- Keeps rain and hosed water out of the cable box on an outdoor oil gauge. Datum: the centre of the box's mouth.
- Below: a flat machined land, 56.3 mm square, round a 45 mm pocket.
- Above: a cover 56 mm square with 5 mm corners and a 45 mm bore.
- The cover has four round feet, 7.5 mm across, on a 44 mm square. They pass through the gasket and stop on the land, leaving a gap of 1.2 mm. A screw runs through each foot and is not sealed.
- Air from -30 to +55 °C, with warmth and traces of oil from the tank.
- 3,000 a year.

The gap is fixed at 1.2 mm by the cover's feet, so thickness sets the squeeze. Sheet of 1.5 mm is pressed by 0.3 mm, or 20%: enough to seal a machined face, and the screws cannot crush it further. Nitrile rubber is chosen for the traces of oil.

The outline follows the cover. The mouth is 46 mm, 0.5 mm back from the bore all round. Pressed rubber spreads: a 5 mm side grows to 5 x 1.5 / 1.2 = 6.25 mm, about 0.6 mm at each edge. So a bulge of a few tenths of a millimetre at most stands into the box, where it does no harm. The holes for the feet are 8 mm, giving 0.25 mm all round.

Water can come down the screws, so the seal that counts is the web between each foot hole and the mouth: 31.1 - 4 - 23 = 4.1 mm. Along the sides it is 5 mm wide. A flat shape with round holes needs only a steel-rule die.

The model, in FreeCAD:

```python
"""Cover gasket."""

import FreeCAD as App
import Part
from FreeCAD import Vector

COVER_W = 56
COVER_R = 5
COVER_SCREWS = 44
COVER_GASKET_T = 1.5
MOUTH_D = 46
FOOT_HOLE = 8
CORNERS = [(x * COVER_SCREWS / 2, y * COVER_SCREWS / 2) for x, y in ((1, 1), (-1, 1), (-1, -1), (1, -1))]

part = Part.makeBox(COVER_W, COVER_W, COVER_GASKET_T, Vector(-COVER_W / 2, -COVER_W / 2, 0))
upright = [e for e in part.Edges if e.BoundBox.ZLength > COVER_GASKET_T / 2]
part = part.makeFillet(COVER_R, upright)

holes = [Part.makeCylinder(MOUTH_D / 2, COVER_GASKET_T + 2, Vector(0, 0, -1))]
for x, y in CORNERS:
    holes.append(Part.makeCylinder(FOOT_HOLE / 2, COVER_GASKET_T + 2, Vector(x, y, -1)))

result = part.cut(holes)
Part.show(result)
```
